At the tail of a long-range racing drone, one part must carry the GPS and all the receiver aerials. The datum is the midpoint between the rear standoffs, on the lower deck, with y rearward.

- Standoffs at x ±12.3: 5 mm across, 32 mm tall between the decks, with a 6 mm foot 3 mm high. The part goes in before the upper deck, without extra fasteners.
- GPS module: 22 × 20 × 6 mm, removable, facing the sky when the craft flies 30 to 35° nose-down. Its lead goes forward into the bay.
- Two aerial tubes, 3.2 mm outside, pointing rearward and 90° apart. Their wires come from the bay.
- A T aerial with a bar about 2.4 mm thick, held well behind the frame at two points, with its lead supported.
- Crashes must not snap anything off; all loads are light.
- 50,000 a year.

Everything here sticks out behind the frame, so it should bend and recover. One TPU moulding replaces a set of brackets. The sockets need slides in the mould.

Two sleeves fill the 32 mm between the decks. Only about the top 2 mm grips the standoffs, by 0.3 mm. Below that the bore is wide, and three ribs centre it on the foot. The web between the sleeves is arched, so wires pass into the bay.

The GPS tray leans back 33°. The module lies against two stops, pinched by two soft ribs, and is pushed out through a slot in the floor. A leaning neck and two stays carry the tray.

Under it, two sockets at 45° to either side grip the tubes by 0.2 mm over about 7 mm. Two splayed prongs, 48.5 mm long, end in 2.4 mm eyes with 2 mm mouths, into which the T snaps from below. Grooves hold its lead.

CAD program (CadQuery, mm):

```python
"""Tail holder."""

import math
import cadquery as cq

TAIL_POST = (12.3, 114.3)
SKID_H = 10
ARM_T = 5
THIN_T = 2
BAY_H = 25
Z_ARM = SKID_H
Z_BRACE = Z_ARM + ARM_T
Z_BAY = Z_BRACE + THIN_T
Z_TOP = Z_BAY + BAY_H
LEAD_IN = 0.3
TUBE_GRIP = 0.2
RING_GRIP = 0.3
DRAFT, FINE_DRAFT, SHUT_OFF = 1, 0.5, 3  # degrees, on the moulded pieces: walls; ribs and faces that fit; where steel shuts on steel
LEAN, FINE_LEAN, SHUT_LEAN = (math.tan(math.radians(angle)) for angle in (DRAFT, FINE_DRAFT, SHUT_OFF))
CAGE_H = Z_TOP - Z_ARM
POST_D = 5
FOOT_D = 6
SLEEVE_D, HOLDER_H, PRONG_H = 11.5, CAGE_H, 6.5  # the sleeves fill the bay's height
SLEEVE_ROOM, SLEEVE_LAND = 9.1, 2.5  # the top of each sleeve grips its standoff with about 20 N
GUIDE_T, GUIDE_PLAY = 1, 0.1  # three ribs in each sleeve centre it on the standoff's foot
WEB_T, ARCH_W, ARCH_H = 2.6, 11.5, 28.5  # the aerial wires pass into the bay under the web's arch
PRONG_X, PRONG_ANGLE, PRONG_ROOT, PRONG_L, PRONG_W, PRONG_TIP_H, PRONG_R = 15.3, 11.5, 5, 48.5, 5, 4.6, 1.2
GROOVE_W, GROOVE_FLOOR, GROOVE_L = 2.8, 1.2, 38  # for the antenna's lead
EYE_AT, EYE_BORE, EYE_MOUTH = (45.5, -2.4), 2.4, 2  # a T antenna snaps into the two eyes from below
TRAY_AT, TRAY_TILT, TRAY, TRAY_WALL, TRAY_FLOOR = (21, 35), 33, (29.6, 32.5, 10), 1.5, 1.1
TRAY_WINDOW_W, FRONT_WINDOW_H, REAR_WINDOW_H = 13, 7.3, 7.5
GPS, GPS_STOP_X, GPS_RIB_T, GPS_RIB_H = (22, 20, 6), 8.5, 0.9, 3  # the module lies against two stops, between two ribs that pinch it
NECK_Y, NECK_T, NECK_W, SILL_END = 8.7, 1.4, (22, 12), 15.2  # a leaning plate under the tray, on a sill between the prongs
STAY_X, STAY_T, STAY_RISE = 13.4, 1.8, 4  # a stay runs from each sleeve to a front corner of the tray
SOCKET_AT, SOCKET_SPLAY, SOCKET_D, SOCKET_FROM, SOCKET_TO = (4.5, 11), 45, 5.4, 10, 17.5  # they grip the tubes with about 15 N; under the tray
TUBE_D = 3.2
TUBE_BORE = 2


def both(x, y):
    return [(x, y), (-x, y)]


def reverse(plane):
    """The same plane, facing the other way."""
    return cq.Plane(plane.origin, plane.xDir, -plane.zDir)


def over(plane, high=0):
    """All the space that lies more than so high over a plane."""
    return cq.Workplane(plane).workplane(offset=high).rect(200, 200).extrude(100)


SLEEVES = both(TAIL_POST[0], 0)
PARTING = cq.Plane((0, 0, PRONG_H), (1, 0, 0), (0, 0, 1))
tilt, turn = math.radians(TRAY_TILT), math.radians(PRONG_ANGLE)
TRAY_RIM = cq.Plane((0, *TRAY_AT), (1, 0, 0), (0, math.sin(tilt), math.cos(tilt)))
TRAY_BASE = cq.Plane(TRAY_RIM.toWorldCoords((0, TRAY[1] / 2, -TRAY[2])), TRAY_RIM.xDir, TRAY_RIM.zDir)
PRONG = cq.Plane((PRONG_X, 0, PRONG_H), (math.sin(turn), math.cos(turn), 0), (0, 0, 1))


def on_tray(along, high):
    """(y, z) of a place so far behind the middle of the tray's underside, and so high over it."""
    place = TRAY_BASE.toWorldCoords((0, along, high))
    return place.y, place.z


NECK_FOOT, NECK_TOP = (NECK_Y, PRONG_H), on_tray(-TRAY[1] / 2, 0)
NECK_BACK = cq.Plane((0, *NECK_FOOT), (1, 0, 0), (0, NECK_TOP[1] - PRONG_H, NECK_Y - NECK_TOP[0]))


def socket(side, outline):
    """A round body on the axis of an antenna socket, from its (along, radius) outline. The two sockets' axes cross at 0."""
    splay = math.radians(side * SOCKET_SPLAY)
    plane = cq.Plane((0, *SOCKET_AT), (math.sin(splay), math.cos(splay), 0), (0, 0, 1))
    return cq.Workplane(plane).polyline(outline).close().revolve(360, (0, 0), (1, 0))


def floor_slot():
    """The floor is open along the front wall, so that the core can form that wall's overhanging inside; the module is pushed out from here."""
    width, length, depth = TRAY
    top, low = (on_tray(TRAY_WALL - length / 2, high) for high in (depth, 0))
    half, deep = width / 2 - TRAY_WALL, depth + 3
    bottom = top[1] - deep
    across = (
        cq.Workplane("XZ")
        .polyline(both(-half, bottom) + both(half - LEAN * deep, top[1]))
        .close()
        .extrude(-length)
    )
    return (
        cq.Workplane("YZ")
        .polyline([top, low, (low[0], bottom), (top[0] + SHUT_LEAN * deep, bottom)])
        .close()
        .extrude(width, both=True)
        .intersect(across)
    )


def tray_room():
    """The inside of the tray behind the floor's slot."""
    width, length, depth = TRAY
    inside = (width - 2 * TRAY_WALL, length - 2 * TRAY_WALL)
    room = (
        cq.Workplane(TRAY_BASE)
        .workplane(offset=TRAY_FLOOR)
        .rect(*inside)
        .workplane(offset=depth)
        .rect(*(size + 2 * LEAN * depth for size in inside))
        .loft(ruled=True)
    )
    ribs = (
        cq.Workplane(TRAY_BASE)
        .workplane(offset=TRAY_FLOOR)
        .pushPoints(both((GPS[0] - RING_GRIP + GPS_RIB_T) / 2, 0))
        .rect(GPS_RIB_T, length)
        .pushPoints(both(GPS_STOP_X, GPS[1] / 2 + length / 4))
        .rect(GPS_RIB_T, length / 2)
        .extrude(GPS_RIB_H, taper=DRAFT)
    )
    slot_back = cq.Plane((0, *on_tray(TRAY_WALL - length / 2, depth)), (1, 0, 0), (0, 1, SHUT_LEAN))
    return room.cut(ribs).intersect(over(slot_back))


def tray_window(end):
    """The window in the tray's front (-1) or rear (1) wall. Its head, or its sill, is bevelled to stand upright."""
    wall = end * TRAY[1] / 2
    if end < 0:
        square, bevel = TRAY_FLOOR, on_tray(wall, TRAY_FLOOR + FRONT_WINDOW_H)
    else:
        square, bevel = TRAY_FLOOR + REAR_WINDOW_H, on_tray(wall - TRAY_WALL, TRAY_FLOOR)
    deep = TRAY[2]
    middle = cq.Plane((0, bevel[0] + end * deep / 2, bevel[1]), (1, 0, 0), (0, 0, end))
    room = (
        cq.Workplane(middle)
        .workplane(offset=-deep)
        .rect(TRAY_WINDOW_W + 2 * SHUT_LEAN * deep, deep + 2 * SHUT_LEAN * deep)
        .extrude(2 * deep, taper=SHUT_OFF)
    )
    upper = over(TRAY_BASE, square)
    return room.intersect(upper) if end < 0 else room.cut(upper)


def socket_room(side):
    """The bore for the tube, with its lead-in, and the way for the aerial wire."""
    bore = (TUBE_D - TUBE_GRIP) / 2
    return socket(side, [
        (TUBE_BORE, 0),
        (TUBE_BORE, TUBE_BORE / 2),
        (SOCKET_FROM, TUBE_BORE / 2),
        (SOCKET_FROM, bore),
        (SOCKET_TO - LEAD_IN, bore),
        (SOCKET_TO, bore + LEAD_IN),
        (SOCKET_TO, 0),
    ])


def sleeve_rooms():
    deep = HOLDER_H - SLEEVE_LAND
    room = (
        cq.Sketch()
        .circle(SLEEVE_ROOM / 2)
        .parray(FOOT_D / 2 + GUIDE_PLAY + SLEEVE_ROOM / 2, 90, 360, 3)
        .rect(SLEEVE_ROOM, GUIDE_T + 2 * FINE_LEAN * deep, mode="s")
        .reset()
        .clean()
    )
    return cq.Workplane("XY").pushPoints(SLEEVES).placeSketch(room).extrude(deep, taper=FINE_DRAFT)


def arch_room():
    return (
        cq.Workplane("XY")
        .rect(ARCH_W + 2 * SHUT_LEAN * PRONG_H, WEB_T + 2 * SHUT_LEAN * ARCH_H)
        .extrude(ARCH_H, taper=SHUT_OFF)
    )


def prong_grooves():
    floor = cq.Plane(
        PRONG.toWorldCoords((PRONG_ROOT, 0, GROOVE_FLOOR - PRONG_H)),
        PRONG.yDir,
        PRONG.zDir * (PRONG_L - PRONG_ROOT) - PRONG.xDir * (PRONG_H - PRONG_TIP_H),
    )
    return (
        cq.Workplane(reverse(PRONG))
        .center(PRONG_ROOT + GROOVE_L / 2, 0)
        .slot2D(GROOVE_L, GROOVE_W)
        .extrude(PRONG_H, taper=DRAFT)
        .intersect(over(floor))
        .mirror("YZ", union=True)
    )


width, length, depth = TRAY
front = -length / 2
prong_side = cq.Plane(PRONG.origin, PRONG.xDir, -PRONG.yDir)
stay_top = on_tray(front + TRAY_WALL / 2, STAY_RISE)

# two prongs that hold a T antenna
prong_outline = (
    cq.Sketch()
    .push([(PRONG_L / 2, 0)])
    .rect(PRONG_L, PRONG_W)
    .reset()
    .vertices()
    .fillet(PRONG_R)
    .reset()
)
prong_tip = (PRONG_L + 0.2, -PRONG_TIP_H)
eye = cq.Workplane(prong_side).center(*EYE_AT).circle(EYE_BORE / 2).extrude(PRONG_W, both=True)
mouth = (
    cq.Workplane(prong_side)
    .center(*EYE_AT)
    .polyline(both(EYE_MOUTH / 2, 0) + both(-EYE_MOUTH / 2 - SHUT_LEAN * PRONG_H, -PRONG_H))
    .close()
    .extrude(PRONG_W, both=True)
)
prong_profile = (
    cq.Workplane(prong_side)
    .polyline([(0, 0), (0, -PRONG_H), (PRONG_ROOT, -PRONG_H), prong_tip, (PRONG_L + 0.2, 0)])
    .close()
    .extrude(PRONG_W, both=True)
    .edges(cq.selectors.NearestToPointSelector(prong_side.toWorldCoords(prong_tip).toTuple()))
    .fillet(PRONG_R)
    .cut(eye)
    .cut(mouth)
)
holder = (
    cq.Workplane(reverse(PRONG))
    .placeSketch(prong_outline)
    .extrude(PRONG_H, taper=DRAFT)
    .intersect(prong_profile)
    .mirror("YZ", union=True)
    .cut(prong_grooves())
)

# sleeves, and the web between them
for plane, high in ((PARTING, HOLDER_H - PRONG_H), (reverse(PARTING), PRONG_H)):
    web = cq.Workplane(plane).rect(2 * TAIL_POST[0], WEB_T).extrude(high, taper=FINE_DRAFT)
    sleeves = cq.Workplane(plane).pushPoints(SLEEVES).circle(SLEEVE_D / 2).extrude(high, taper=FINE_DRAFT)
    holder = holder.union(web).union(sleeves)
holder = holder.cut(arch_room())

# sill
sill = (
    cq.Workplane(reverse(PARTING))
    .center(0, NECK_T / 2 - NECK_Y)
    .rect(2 * SILL_END, NECK_T)
    .extrude(PRONG_H, taper=DRAFT)
)
sill_ends = (
    cq.Workplane(reverse(PARTING))
    .pushPoints(both(STAY_X, NECK_Y / 4 - NECK_Y))
    .rect(2 * (SILL_END - STAY_X), NECK_Y / 2)
    .extrude(PRONG_H, taper=DRAFT)
)
holder = holder.union(sill.union(sill_ends))

# stays
stay_profile = (
    cq.Workplane("YZ")
    .polyline([(0, PRONG_H), NECK_FOOT, NECK_TOP, stay_top, (0, stay_top[1])])
    .close()
    .extrude(width, both=True)
)
stays = (
    cq.Workplane(PARTING)
    .pushPoints(both(STAY_X, length / 2))
    .rect(STAY_T, length)
    .extrude(HOLDER_H, taper=FINE_DRAFT)
    .intersect(stay_profile)
)
holder = holder.union(stays)

# neck
neck_front = (
    cq.Workplane("XZ")
    .polyline(both(-NECK_W[0] / 2, PRONG_H) + both(NECK_W[1] / 2, stay_top[1]))
    .close()
    .extrude(-length)
)
neck = (
    cq.Workplane("YZ")
    .polyline([
        (NECK_Y - NECK_T, PRONG_H),
        NECK_FOOT,
        NECK_TOP,
        on_tray(front + NECK_T, TRAY_FLOOR),
        on_tray(front - NECK_T, TRAY_FLOOR),
    ])
    .close()
    .extrude(width, both=True)
    .intersect(neck_front)
)
holder = holder.union(neck)

# antenna sockets
for side in (1, -1):
    cone = socket(side, [(0, 0), (0, SOCKET_D / 2 + LEAN * SOCKET_TO), (SOCKET_TO, SOCKET_D / 2), (SOCKET_TO, 0)])
    holder = holder.union(cone.intersect(over(NECK_BACK)))
for side in (1, -1):
    holder = holder.cut(socket_room(side))

# GPS tray
holder = holder.union(cq.Workplane(TRAY_BASE).rect(width, length).extrude(depth, taper=DRAFT))
for room in (tray_room(), floor_slot(), tray_window(-1), tray_window(1)):
    holder = holder.cut(room)

# the sleeves' bores: wide below, and a land at the top
land = cq.Plane((0, 0, HOLDER_H - SLEEVE_LAND), (1, 0, 0), (0, 0, -1))
holder = (
    holder.cut(sleeve_rooms())
    .copyWorkplane(cq.Workplane(land))
    .pushPoints(SLEEVES)
    .cskHole(POST_D - RING_GRIP, POST_D + 2 * LEAD_IN, 90)
)

result = holder
```
